Please design the left half of a pistol-grip pipette pump's body, 30,000 a year. The halves meet on the x-z plane (x forward, z up, mm).

The right half has a seam tongue 0.75 thick and 1.2 high, 0.9 under the skin. Its 4.6 posts reach 1.2 past the seam at (-23.5, 8), (-12.5, 53), (44.5, 140.5), (-58, 137.3), (-39.5, 57) and (2, 117), for 2.2 x 8 screws with 4.2 heads.

Shared seats: nose thread 34 x 2.5 at (56.5, 127.5), leaning 5°; 16 mm buttons with 19 mm flanges at (-2.1, 99.5), tilted 5°, the second 7 back along that tilt and 20.3 below, square to it; charging socket 7 x 7 x 8 at (-49.5, 23.5) and pump 21 x 19 at (-31.6, 24), both leaning 11°, the pump's motor 12 across its flats with its axis 7 into this half; boards 25 wide, 1 thick, with undersides at (-39.8, 136), reaching 12.5 back and 19.5 forward and dipping 3° to the front, and at (36, 139.5), 7 long; battery 45 x 21.2, centred at x 6.5 on z 137. A 5 x 3.4 knob at (-40, 129) slides 2 mm through this half. Both halves also hold the filter socket's 16 x 8 neck, at the nose thread's point, and the tabs of the thumbwheel's carrier, 27 across, 3.6 wide and 1.4 thick, centred 11.4 under the rear board's point.

A cover closes the top, over a deck at z 144.5 through which the battery goes in. It comes off 2.5 mm forward: its 7 mm hook reaches back under the deck from x -53, its 6 mm catch clicks in at x -37, and its 10 mm tongue completes the front of the threaded ring.

It is gripped all day and wiped with 70% ethanol.

A PC-PBT blend, injection moulded and pulled straight off the seam. Every shared opening is therefore cut by the seam plane and needs no slide; the knob's slot faces the pull.

The wall is 1.7 mm and the ribs 1.3 mm, drafted 0.6°. Ribs carry the boards in slots, form the battery's floor, stand in front of the button flanges and close over the pump, so the units are trapped without more screws.

At each post a 7.4 mm boss has a recess 1.2 mm deep that locates the post. Under the screw head 1.6 mm of floor remains, so an 8 mm screw has 6.4 mm in the post. The 4.6 mm wells sink the heads.

Along the seam a rebate takes the tongue with 0.1 mm play and leaves an outer lip 0.8 mm thick. The nose's groove runs round this half's share of the threaded ring, which ends at the front 5.3 mm short of the seam to clear the cover's tongue. Ethanol cracking near the screws is to be tested.

The model, in build123d:

```python
"""Left shell."""

import math
from functools import cache
from itertools import pairwise
from build123d import *

BODY = [(-42, 6.3, -32, 2.5, 1, 1, 3, 3), (-50, 9.6, -24.5, -0.1, 7, 7, 8, 8), (-56.5, 14.5, -17, 1, 14.5, 14.5, 14, 14),
        (-57, 23, -11.5, 12, 15.5, 15.5, 15, 14), (-55, 33, -9, 26, 15.5, 15.5, 15, 14), (-52, 37, -8, 32, 15.5, 15.5, 14, 14),
        (-46, 66, -2, 63, 15.5, 15.5, 14, 14), (-39, 98, 4.5, 97, 15.5, 15.5, 14, 14), (-37, 109, 7.5, 109, 15.5, 15.5, 14, 14),
        (-43, 117, 11.5, 117, 15.5, 16, 14, 17), (-51, 121.5, 25, 119.5, 15.5, 17, 12, 28), (-59, 124, 48, 123, 15.5, 18.5, 6, 34),
        (-62.5, 129.5, 54, 126, 16, 19, 4, 16), (-66.5, 138, 54, 131, 16.5, 19, 4, 12)]
TOP = 150.6  # the cover's flat top; HOOD is the cover's outside
HOOD = [(-71.6, 132.5, 80.2, 122.6, 17.1, 20.1, 3, 21), (-69.5, 142, 72, 139, 15.7, 17.5, 3, 18), (-68.8, 144.6, 69.8, 143.4, 15.2, 16.8, 3, 17.3),
        (-68.3, 146.7, 68, 146.6, 14.9, 16.3, 3, 16.8), (-65.3, 147.6, 65.5, 148, 13.5, 14.5, 3.5, 15), (-55, 149, 60.5, 150.1, 11.7, 11.7, 5, 12),
        (-31, 150.4, 55.5, 150.5, 10.6, 10.1, 6.7, 10.4), (-26, TOP, 54, TOP, 10.3, 9.8, 7, 10)]
WALL, RIB, DRAFT, SEAM = 1.7, 1.3, 0.6, 0.25
LIP, LIP_H, LIP_PLAY = (0.9, 1.65), 1.2, 0.1  # the tongue on the seam lies between these depths
TILT, RAKE = 5, 11  # nose and buttons lean up; the grip leans back
RIM = [(-75, 134.8), (-20, 132.5)]
KNEE = 21.5  # behind the nose's axis
DECK_BACK, DECK_TOP = -64, 144.5
BAY_X, BAY_FLOOR, HATCH = 6.5, 137, (-28, 40)  # battery bay and the deck's opening over it
SCREWS = [(-23.5, 8), (-12.5, 53), (44.5, 140.5), (-58, 137.3), (-39.5, 57), (2, 117)]
POST_D = 4.6
BOSS_D = 7.4
SPIGOT = 1.2
BOSS_FLOOR = 2.8
HOOK_X, HOOK_W, HOOK_SLIDE = -53, 7, 2.5  # the cover's hook reaches under the deck from here
CATCH_X = -37
CATCH_W = 6
CATCH_DIP = 0.7
WINDOW_X = 34.5
COLLAR_R = 20
THREAD_D, PITCH, THREAD_DEPTH, THREAD_TOP, THREAD_PLAY = 34, 2.5, 0.7, -1.4, 0.15
RING_R, RING_L, TONGUE = 14.6, 7.2, 10
FILTER_Z = -12
FILTER_R = 14.2
DISC_T = 0.15
NECK = (16, 8)
BUTTON_D = 16
BUTTON_STEP = (-7, -20.3)
FLANGE_R = 9.5
BUTTON_KEY = 2
VALVES = [(0, 0), BUTTON_STEP]
SWITCH_AT = (-15, -6.8, -5.3)
SWITCH_T = 5.8
PUMP_SIZE = (21, 19)
FRAME_Z = 6.2
MOTOR_FLATS = 12
MOTOR_L = 27
MOTOR_Y = 5.8
WHEEL_Z = -6.7
BOARD_X, BOARD_W, BOARD_T, LAMP_L = (-12.5, 19.5), 25, 1, 7
SLIDE_Y = 9
SLIDE_TRAVEL = 2
KNOB = (5, 3.4)
SELECTOR_T = 1.8
CARRIER_Z = -11.4
CARRIER_T = 1.4
CARRIER_W = 13
TAB, HOLDER_W = (3.6, 27), 6.4  # the carrier's tabs lie in holders of both shells
PACK, JACK_BODY = (45, 21.2, 10.6), (7, 7, 8)  # two AAA cells; charging socket
PAD = (14, 6, 3)
PAD_FITTED = 2.1
SIDE = Location(Plane.XZ)
NOSE = Location((56.5, 0, 127.5), (0, -TILT, 0))
VALVE = SIDE * Location((-2.1, 99.5), TILT)
PUMP_OFF = 7  # the motor lies left of the seam
PUMP = SIDE * Location((-31.6, 24), -RAKE) * Pos(0, 0, -PUMP_OFF)
JACK = SIDE * Location((-49.5, 23.5), -RAKE)
BOARD = Location((-39.8, 0, 136), (0, 3, 0))
LAMP = Pos(WINDOW_X + 1.5, 0, 139.5)
BELOW, ABOVE = ((Align.CENTER, Align.CENTER, end) for end in (Align.MAX, Align.MIN))


def at(frame, x=0, y=0, z=0):
    return [round(v, 3) for v in (frame * Pos(x, y, z)).position]


def on_side(frame, x=0, y=0, z=0):
    """A point as the side view has it."""
    return tuple(at(frame, x, y, z)[::2])


def turned(*profile, about=Axis.Z):
    """A profile of (radius, height) about Z, or of (length, radius) about X."""
    with BuildPart() as part:
        with BuildSketch(Plane.XZ if about == Axis.Z else Plane.XY):
            Polygon(*profile, align=None)
        revolve(axis=about)
    return part.part


def thread(play, half_turns):
    """The nose's right-hand ridge; with play, the groove that it runs in, whose lower flank bears."""
    root, crest, tip = THREAD_D / 2 + 0.2, THREAD_D / 2 - THREAD_DEPTH - play, 0.15 - 0.75 * play
    with BuildPart() as half_turn:
        with BuildLine():
            Helix(PITCH, PITCH / 2, THREAD_D / 2)
        with BuildSketch(Plane.XZ):
            Polygon((root, -0.83 - play / 5), (root, 0.83 + 1.5 * play), (crest, tip + 1.5 * play), (crest, -tip - play / 5), align=None)
        sweep(is_frenet=True)
    return [half_turn.part.moved(Pos(0, 0, THREAD_TOP - (k + 1) * PITCH / 2) * Rot(0, 0, 180 * k)) for k in half_turns]


def section(bx, bz, fx, fz, back_half, front_half, back_depth, front_depth):
    back, front = Vector(bx, 0, bz), Vector(fx, 0, fz)
    ahead, arm = (front - back).normalized(), [(1, 1), (0.37, 0.94), (-0.285, 0.52)]
    arm += [(s, -y) for s, y in arm[::-1]]
    b = [back + ahead * back_depth * s + Vector(0, back_half * y) for s, y in arm]
    f = [front - ahead * front_depth * s - Vector(0, front_half * y) for s, y in arm]
    return Wire([Edge.make_bezier(*b), Edge.make_line(b[-1], f[0]), Edge.make_bezier(*f), Edge.make_line(f[-1], b[0])])


def inset(rows, depth):
    """The rows of the face that lies so deep under these."""
    out = []
    for a, row, b in zip([rows[0], *rows], rows, [*rows[1:], rows[-1]]):
        step = [v - u for u, v in zip(a, b)]
        back, front = Vector(step[0:2]).normalized(), Vector(step[2:4]).normalized()
        up = Vector(row[1] - row[3], row[2] - row[0]).normalized()
        rises = up.dot(Vector(step[0:2])), up.dot(Vector(step[2:4]))
        moves = [-back.Y, back.X, front.Y, -front.X, *(r / math.hypot(r, s) for r, s in zip(rises, step[4:6])), back.dot(up), front.dot(up)]
        out.append([v - depth * m for v, m in zip(row, moves)])
    return out


def skin(rows, depth=0):
    """A smooth body; the rows are its control polygon, whose corners are cut."""
    while len(rows) < 40:
        rows = [rows[0], *[[u + (v - u) * t for u, v in zip(a, b)] for a, b in pairwise(rows) for t in (0.25, 0.75)][1:-1], rows[-1]]
    return Solid.make_loft([section(*row) for row in inset(rows, depth)])


def under_rim(lift):
    knee, front = on_side(NOSE, -KNEE), on_side(NOSE, 30)
    with BuildPart() as part:
        with BuildSketch(Plane.XZ.shift_origin((0, 0, lift))):
            with BuildLine():
                ThreePointArc(*RIM, knee)
                Polyline(knee, front, (front[0], -5), (RIM[0][0], -5), RIM[0])
            make_face()
        extrude(amount=25, both=True)
    return part.part


def slab(*outline, draft=DRAFT):
    """A side view drawn through the whole width, drafted from the seam."""
    with BuildPart() as part:
        with BuildSketch(Plane.XZ):
            Polygon(*outline, align=None)
        extrude(amount=22, both=True, taper=draft)
    return part.part


def nose_slab(back, front, low, high, draft=DRAFT):
    return slab(*[on_side(NOSE, x, 0, z) for x, z in ((back, low), (front, low), (front, high), (back, high))], draft=draft)


@cache
def housing(depth):
    """Grip and head up to the cover's edge, and the deck that rises inside the cover, so deep under their outside."""
    low, high = [1.4 * u - 0.4 * v for u, v in zip(HOOD[0], HOOD[3])], HOOD[3]
    rows = inset([(DECK_BACK - 2, *low[1:6], 5, low[7]), (DECK_BACK, *high[1:6], 5, high[7])], WALL + SEAM + depth)
    walls, top = Solid.make_loft([section(*row) for row in rows]), DECK_TOP - depth
    with BuildPart() as deck:
        add(walls)
        add(slab((-75, top), (-75, 130), *[on_side(NOSE, x, 0, depth + 0.2 if depth else -4) for x in (-50, 30)], (85, top)), mode=Mode.INTERSECT)
        add(under_rim(0), mode=Mode.SUBTRACT)
    with BuildPart() as part:
        add(skin(BODY, depth))
        if depth:
            add(nose_slab(-COLLAR_R - 0.3 - depth, 40, -30, 30, -DRAFT), mode=Mode.SUBTRACT)
        else:
            with Locations(NOSE):
                Cylinder(COLLAR_R + 0.3, 30, mode=Mode.SUBTRACT)
        add(under_rim(-depth) + walls if depth else under_rim(0), mode=Mode.INTERSECT)
        add(deck.part)
        add(nose_slab(-THREAD_D / 2 - 0.3 - depth, 40, -30, 0, -DRAFT), mode=Mode.SUBTRACT)
    return part.part


def ribs(frame, start, *places, end=20):
    """Drafted blocks (x, y, length, height) or pins (x, y, diameter) in a side frame, from so far off the seam to end."""
    with BuildPart() as part:
        for x, y, *size in places:
            with BuildSketch(Plane(frame).offset(start)), Locations((x, y)):
                Rectangle(*size) if size[1:] else Circle(size[0] / 2)
            extrude(amount=end - start, taper=-DRAFT)
    return part.part


@cache
def notches():
    """The openings that lie on the seam."""
    with BuildPart() as part:
        with Locations(*[VALVE * Pos(x + 7, y) * Rot(0, 90, 0) for x, y in VALVES]):
            Cylinder(BUTTON_D / 2 + 0.25, 16)
        add(ribs(VALVE, BUTTON_KEY / 2 + 0.2, *[(x + 1, y + FLANGE_R - 0.5, 6, 2.6) for x, y in VALVES], end=-1))
        with Locations(JACK * Pos(-7, 0) * Rot(0, 90, 0)):
            Cylinder(3.2, 8)  # charging socket
        with BuildSketch(Plane(NOSE)):
            SlotOverall(*NECK)
        extrude(amount=4, both=True)
        add(ribs(SIDE, 12.7, (sum(HATCH) / 2, DECK_TOP, HATCH[1] - HATCH[0], 5), end=-1))
        add(ribs(SIDE, HOOK_W / 2 + 0.3, (HOOK_X + (WALL + HOOK_SLIDE + 0.3) / 2, DECK_TOP, WALL + HOOK_SLIDE + 0.3, 5), end=-1))
        add(ribs(SIDE, CATCH_W / 2 + 0.3, (CATCH_X + CATCH_DIP - 0.9, DECK_TOP, 2, 5), end=-1))
        add(ribs(NOSE * SIDE, TONGUE / 2 + 0.3, (RING_R + 3.4, -1, 12, 21), end=-1))
    return part.part


def groove():
    """It runs on for half a turn past the ridge's end, so that the collar seats."""
    return [part.moved(NOSE) for part in thread(THREAD_PLAY, range(6))]


def lip(play):
    """The right shell's tongue along the seam; with play, its rebate in the left shell."""
    with BuildSketch(Plane.XZ) as reach:
        Polygon((-75, -5), (33 + play, -5), (33 + play, 126), (-75, 133 + play), align=None)
    outer, inner = (reach.sketch & skin(BODY, depth) for depth in (LIP[0] - play, LIP[1] + 2 * play))
    with BuildPart() as part:
        extrude(outer - inner, LIP_H + play, dir=(0, 1, 0))
    return part.part


def half_shell(inside):
    """What both shells share, drawn as the right one, with the ribs that are its own."""
    board, lamp, carrier = BOARD * Pos(0, 0, BOARD_T / 2) * SIDE, LAMP * Pos(0, 0, BOARD_T / 2) * SIDE, BOARD * Pos(0, 0, CARRIER_Z) * SIDE
    bay = PACK[0] + 1 + RIB
    with BuildPart() as frame:
        add(ribs(VALVE, 0, *[(x + RIB / 2 + 0.1, y, RIB, 2 * FLANGE_R + 1) for x, y in VALVES]))  # button bulkheads
        add(ribs(SIDE, 0, (BAY_X, BAY_FLOOR - RIB / 2, bay, RIB), *[(BAY_X + s * bay / 2, BAY_FLOOR + 1.5, RIB, 6) for s in (-1, 1)]))
        add(ribs(SIDE, PACK[1] / 2 + PAD_FITTED, (BAY_X, BAY_FLOOR + 3, PAD[0], 7)))
        add(ribs(board, BOARD_W / 2 - 1.5, *[(x, 0, 3.2, 4) for x in BOARD_X]))
        add(ribs(board, BOARD_W / 2 + 0.1, (sum(BOARD_X) / 2, 0, BOARD_X[1] - BOARD_X[0] + 0.3, BOARD_T + 0.2), end=0), mode=Mode.SUBTRACT)
        add(ribs(lamp, BOARD_W / 2 - 1.5, (0, 0, LAMP_L + 3, 4)))
        add(ribs(lamp, BOARD_W / 2 + 0.1, (0, 0, LAMP_L + 0.3, BOARD_T + 0.2), end=0), mode=Mode.SUBTRACT)
        add(ribs(carrier, SLIDE_Y + 2.2, (0, 0, HOLDER_W, 4)))
        add(ribs(carrier, TAB[1] / 2 + 0.1, (0, 0, TAB[0] + 0.2, CARRIER_T + 0.2), end=0), mode=Mode.SUBTRACT)
        add(ribs(JACK, 0, (0, 0, RIB, 11)))
        add(ribs(JACK, 2.5, (-1.5, 0, 14, RIB)))
        add(ribs(JACK, JACK_BODY[2] / 2 + 0.1, (0, 0, JACK_BODY[0] + 0.2, JACK_BODY[1] + 0.2), end=-1), mode=Mode.SUBTRACT)
        add(inside)
        add(housing(WALL / 2), mode=Mode.INTERSECT)
    ring, end = THREAD_D / 2 - THREAD_PLAY, FILTER_Z + DISC_T + 2.15  # the ring's end backs the filter as a pipette is pushed in
    with BuildPart() as filter_room:
        add(turned((0, 1), (RING_R, 1), (RING_R, 2 - RING_L), (FILTER_R - 0.9, end + 0.8), (FILTER_R - 0.9, end - 1), (0, end - 1)).moved(NOSE))
        add(nose_slab(-20, 20, -12, 0.3), mode=Mode.INTERSECT)
    with BuildPart() as shell:
        add(housing(0))
        add(turned((0, 0.3), (ring, 0.3), (ring, -RING_L), (ring - 1, -RING_L), (ring - 1.4, end), (0, end)).moved(NOSE))
        add([housing(WALL), filter_room.part], mode=Mode.SUBTRACT)
        split(bisect_by=Plane.XZ)
        add(frame.part)
        add(notches(), mode=Mode.SUBTRACT)
    return shell.part


def selector_slot():
    return ribs(BOARD * SIDE, 20, (0, WHEEL_Z, KNOB[0] + SLIDE_TRAVEL + 0.7, KNOB[1] + 0.6), end=12)


cradle = PUMP * Pos(0, 0, PUMP_OFF)
with BuildPart() as inside:
    add(ribs(cradle, PUMP_OFF - FRAME_Z, (0, RIB - PUMP_SIZE[1] / 2, PUMP_SIZE[0] - 2, RIB)))
    add(ribs(cradle, PUMP_OFF + MOTOR_FLATS / 2, (0, MOTOR_Y + MOTOR_L - 4, MOTOR_FLATS, RIB)))
    add(ribs(VALVE, SWITCH_T - SWITCH_AT[2] + 0.25, *[(x + SWITCH_AT[0], y + SWITCH_AT[1] + 2, RIB, 5) for x, y in VALVES]))  # keep the switches on their pins
    add(ribs(BOARD * SIDE, SLIDE_Y + SELECTOR_T + 2.15, *[(s * (CARRIER_W - RIB) / 2, WHEEL_Z - 0.5, RIB, 8) for s in (-1, 1)]))  # the selector slides on these
    add(ribs(SIDE, 0, *[(*place, BOSS_D) for place in SCREWS]))
with BuildPart() as shell:
    add(half_shell(inside.part))
    add([ribs(SIDE, BOSS_FLOOR, *[(*place, POST_D) for place in SCREWS]), selector_slot()], mode=Mode.SUBTRACT)
    with Locations(*[SIDE * Pos(*place) for place in SCREWS]):
        Cylinder(POST_D / 2 + 0.1, SPIGOT, align=ABOVE, mode=Mode.SUBTRACT)
        Cylinder(1.2, BOSS_FLOOR, align=ABOVE, mode=Mode.SUBTRACT)
    mirror(about=Plane.XZ, mode=Mode.REPLACE)
    add([lip(LIP_PLAY), *groove()], mode=Mode.SUBTRACT)

result = shell.part
```
